To make an underwater crawler lighter in the sea, this part fills spare room in one half of a track, between two plates 40 mm apart; positions are x from mid-track / y above ground, in mm, and the half begins at x 0. Pins of 6 mm cross the gap at 9/41, 9/50, 18/90, 96/73, 166/93, 173/56, 190/75, 166/110 and 178/110. Below, rollers reach up to y 27 and a belt shoe to y 28, and the belt's inner side climbs from 144/15 at 42°; above, the belt's underside rises from y 103 at x 0 to y 119 at x 204, and a pulley of 23 mm radius turns at 208/99. It works at 30 m depth, and 25 are needed a year.

Lift for little weight at 0.3 MPa points to rigid closed-cell PVC foam. A grade of 80 kg/m³ bears 14 bar. I mill the outline from 40 mm sheet, which fills the gap exactly, so the plates shut the block in and it needs no fastener.

Four holes of 6.2 mm slide over the pins at 9/41, 9/50, 18/90 and 96/73. The outline stays clear of the other five. It keeps 5 mm above the shoe and about 4 mm below the upper belt, so the moving parts run free and grit can fall past.

The area is about 12,000 mm², so the block displaces 0.48 litres and lifts 0.48 x (1.025 - 0.08) x 9.81 = 4.4 N in sea water.

CAD program (OpenSCAD, mm):

```openscad
// Track float. Sits on four pins in one half of a track, shut in between the plates; the ground run and its rollers lie open below it.

$fn = 96;

TRACK_GAP = 40;
ROLLER_PLAY = 0.2;
PIN_D = 6;
SPACER_SPOTS = [[96, 73], [18, 90], [9, 41], [9, 50]];
FOAM_T = TRACK_GAP;
// x, y, corner radius
TRACK_FOAM_OUTLINE = [
    [1, 33, 3], [150, 33, 6], [167, 48, 3],
    [167, 62, 8], [181, 68, 3], [177, 88, 3],
    [161, 87, 6], [160, 112, 3], [1, 99, 3]
];
eps = 0.01;

function unit(v) = v / norm(v);

// The points of the arc with radius r that rounds the corner at spot.
function corner_arc(before, spot, after, r) =
    let (
        back = unit(before - spot),
        on = unit(after - spot),
        half = acos(back * on) / 2,
        centre = spot + unit(back + on) * r / sin(half),
        start = spot + back * r / tan(half) - centre,
        a = atan2(start[1], start[0]),
        sweep = sign(cross(-back, on)) * (180 - 2 * half),
        steps = ceil($fn * abs(sweep) / 360)
    )
    [for (i = [0 : steps]) centre + r * [cos(a + sweep * i / steps), sin(a + sweep * i / steps)]];

// An outline through corners [x, y, r], each rounded by its third number.
module rounded(corners) {
    n = len(corners);
    spots = [for (c = corners) [c[0], c[1]]];
    polygon([
        for (k = [0 : n - 1])
            each corner_arc(spots[(k + n - 1) % n], spots[k], spots[(k + 1) % n], corners[k][2])
    ]);
}

module track_foam_holes() {
    for (spot = SPACER_SPOTS)
        translate([spot[0], spot[1], -eps])
            cylinder(d = PIN_D + ROLLER_PLAY, h = FOAM_T + 2 * eps);
}

difference() {
    linear_extrude(height = FOAM_T) rounded(TRACK_FOAM_OUTLINE);
    track_foam_holes();
}
```
